Design the finger button for the retracting compass needle of a pocket ruler. Heights are from the ruler's underside, with the button up.

- It slides and turns in a brass bush of 3 mm bore, whose rim is at 11.5 mm and 4.6 mm across. Travel is 2 mm, ending on that rim.
- A return spring, 2.8 mm outside and 2.2 mm inside, pushes up on it at 9.8 mm with up to 2.7 N.
- The needle enters from below. Its shank is 1.2 mm, with a knurl of 1.205 to 1.25 mm from 13.9 to 15.55 mm and its top at 15.7 mm. The two must stay together for good, and this joint alone holds the mechanism in the bush.
- Nothing may stand above 19 mm.
- It must take 50 N down and 30 N sideways at 15 mm, and be comfortable under a fingertip.
- 50,000 a year.

The joint with the needle decides the inside. The hole is 1.15 mm (+0.025) over its last 1.8 mm, so the knurl is 0.03 to 0.1 mm tight. That grip lies in the 4 mm head. In the stem it could swell the wall and use up the sliding clearance, so there the hole is 1.3 mm and only pilots the shank. The needle bottoms under a 0.8 mm crown, which gives the press a definite stop.

The stem is 2.95 mm, 0.05 mm loose in the bush, and its end at 9.8 mm bears on the spring. The head's underside is at 13.5 mm, 2 mm above the rim. The head is 3 mm high, with its top edge rounded 0.4 mm for the finger.

It is turned from C360 brass bar. A 30 N knock acts 3.5 mm above the rim and bends the stem to 105 N·mm / 2.43 mm³ = 43 MPa, well within brass.

The model, in OpenSCAD:

```openscad
// Knob.

$fn = 96;

KNOB_D = 4;
KNOB_H = 3;
KNOB_TOP = 16.5;
KNOB_R = 0.4;
BUSH_BORE = 3;
GUIDE_D = 1.3;
WEB_Z = 3.8;
WEB_T = 1;
STEM_D = BUSH_BORE - 0.05;
NEEDLE_GRIP = 1.8;
KNOB_HOLE = 1.15;
KNOB_CROWN = 0.8;  // the needle bottoms under the crown; the sliding stem only pilots it
SPRING_FITTED = 5;
BREAK = 0.15;  // broken edges
SPRING_Z = WEB_Z + WEB_T;
STEM_Z = SPRING_Z + SPRING_FITTED;
NEEDLE_TOP = KNOB_TOP - KNOB_CROWN;
eps = 0.01;

module knob() {
    translate([0, 0, KNOB_TOP - KNOB_H])
        rotate_extrude()
            polygon([
                [0, 0],
                [KNOB_D / 2, 0],
                for (a = [0 : 3.75 : 90])
                    [KNOB_D / 2 - KNOB_R + KNOB_R * cos(a),
                     KNOB_H - KNOB_R + KNOB_R * sin(a)],
                [0, KNOB_H]
            ]);
}

module stem() {
    length = KNOB_TOP - KNOB_H - STEM_Z + eps;  // runs into the knob
    translate([0, 0, STEM_Z])
        rotate_extrude()
            polygon([
                [0, 0],
                [STEM_D / 2 - BREAK, 0],
                [STEM_D / 2, BREAK],
                [STEM_D / 2, length],
                [0, length]
            ]);
}

module needle_hole() {
    translate([0, 0, STEM_Z - eps])
        cylinder(d = KNOB_HOLE, h = NEEDLE_TOP - STEM_Z + eps);
}

module guide_hole() {
    translate([0, 0, STEM_Z - eps])
        cylinder(d = GUIDE_D, h = NEEDLE_TOP - NEEDLE_GRIP - STEM_Z + eps);
}

difference() {
    union() {
        knob();
        stem();
    }
    needle_hole();
    guide_hole();
}
```
